This block closes the rear of a double-acting air cylinder and feeds air behind the piston. Measure from the face on which the tube's end seats, and from the cylinder's axis.

The tube's bore is 50.80 mm, with a lead-in 1.1 mm long; a stocked 47.35 x 1.78 mm O-ring seals it. The piston, 50.4 mm across, must come to rest on this block 5.2 mm inside the tube. Four 5/16-24 tie rods pass through on a 46.74 mm square. Their nuts press on the rear with 9.4 kN each, up to 28 mm behind the seat. The outside lines up with a 63.5 mm square head. A 3/8-18 NPT port opens in one side, 14.3 mm behind the seat, fed by 6 mm hose.

Pressure reaches 13.8 bar, but the resting piston must start on 2 bar against about 60 N of friction. Dusty, oily air. 2,000 a year.

The block has to centre and seal the tube, stop the piston and still get air under it. I make it from 63.5 mm square S355 bar, sawn, turned, drilled, tapped and painted; 2,000 a year doesn't call for a die.

A 50.75 mm spigot, 5.2 mm long, centres the tube and is the piston's stop. Its O-ring groove starts 1.4 mm from the seat, past the tube's lead-in, and its 48.1 mm floor squeezes the cord by 24%.

Air comes down an 8 mm passage into a 12.7 mm central pocket. At 2 bar the pocket alone would push with 25 N, less than the friction, so a recess 30 mm wide and 1 mm deep raises that to 141 N.

At 25.4 mm thick, the block keeps 4.1 mm behind the pocket's drill point and 2.4 mm behind the port's mouth. The tie-rod holes are 8.5 mm.

The model, in CadQuery:

```python
"""Cap."""

from math import radians, tan

import cadquery as cq

INCH = 25.4
BORE = 2 * INCH
EDGE = 0.4  # edge break
RIM = 0.15  # edge break on the seal grooves
PLAY = 0.05  # on the spigot's diameter, in the tube
LEAD_L = 1.1  # length of the lead-in chamfers for the seals
DRILL_POINT = 140
RING_GROOVE_W = 2.4
RING_ROOM = 1.35  # squeezes the cord by 24%
BLOCK = 2.5 * INCH
CORNER_R = 0.5
CAP_T = INCH
SPIGOT_D = BORE - PLAY
SPIGOT_L = 5.2
SPIGOT_GROOVE_D = BORE - 2 * RING_ROOM
SPIGOT_GROOVE_Z = LEAD_L + 0.3  # wholly under the full bore
POCKET_D = 0.5 * INCH  # leads the cap's port to the piston
POCKET_DEPTH = 19  # under the tube's seat
RECESS_D = 30  # lets the air at the piston while it rests on the cap
RECESS_DEPTH = 1
PORT_D = 17.055  # major diameter at the gauge plane, which is the block's face
PORT_TAPER = 1 / 16  # on the diameter
PORT_DRILL = 19 / 32 * INCH  # the larger of the two usual tap drills
PORT_MOUTH = 17.5
PORT_THREAD_L = 14.7  # 10.4 of full thread, and the lead of a short-projection taper tap
PORT_DEPTH = 17
PORT_OFFSET = 9 / 16 * INCH  # from the tube's seat
PASSAGE_D = 8
TIE_SQUARE = 1.84 * INCH
TIE_HOLE = 8.5
PORT_PLANE = cq.Plane.named("XY", origin=(0, BLOCK / 2, -PORT_OFFSET))  # its y runs out of the port


def turned(plane, *points):
    """A solid turned about the plane's y axis, from (diameter, y) corners."""
    section = cq.Workplane(plane).polyline([(d / 2, y) for d, y in points]).close()
    return section.revolve(360, (0, 0, 0), (0, 1, 0))


def seal_groove(floor_d, mouth_d, z, width):
    """A groove with both rims broken, so that they don't nick the seal on its way in."""
    under = mouth_d - 2 * RIM
    return turned(
        cq.Plane.named("XZ"),
        (floor_d, z), (under, z), (mouth_d, z - RIM), (mouth_d, z + width + RIM), (under, z + width), (floor_d, z + width))


def point_length(d):
    return d / 2 / tan(radians(DRILL_POINT / 2))


def drilled(plane, d, depth):
    """A blind hole, down the plane's y axis, that ends in the drill's point."""
    return turned(plane, (0, 0), (d, 0), (d, -depth), (0, -depth - point_length(d)))


# The tube seats on z = 0, and the port faces +y.
block = (
    cq.Workplane("XY")
    .rect(BLOCK, BLOCK)
    .extrude(-CAP_T)
    .edges("|Z")
    .fillet(CORNER_R)
    .faces(">Z")
    .workplane()
    .rarray(TIE_SQUARE, TIE_SQUARE, 2, 2)
    .hole(TIE_HOLE)
    .faces("|Z")
    .edges()
    .chamfer(EDGE)
    .faces(">Z")
    .workplane()
    .circle(SPIGOT_D / 2)
    .extrude(SPIGOT_L)
    .faces(">Z")
    .edges()
    .chamfer(EDGE)
    .cut(seal_groove(SPIGOT_GROOVE_D, SPIGOT_D, SPIGOT_GROOVE_Z, RING_GROOVE_W))
)

taper = [(PORT_D - PORT_TAPER * depth, -depth) for depth in ((PORT_MOUTH - PORT_D) / 2, PORT_THREAD_L)]
port = turned(PORT_PLANE, (0, 0), (PORT_MOUTH, 0), *taper, (0, -PORT_THREAD_L))

cap = (
    block.cut(port)
    .cut(drilled(cq.Plane.named("XZ", origin=(0, 0, SPIGOT_L)), POCKET_D, SPIGOT_L + POCKET_DEPTH))
    .cut(cq.Workplane("XY", origin=(0, 0, SPIGOT_L)).circle(RECESS_D / 2).extrude(-RECESS_DEPTH))
    .cut(drilled(PORT_PLANE, PORT_DRILL, PORT_DEPTH))
    .cut(drilled(PORT_PLANE, PASSAGE_D, BLOCK / 2))
)

result = cap
```
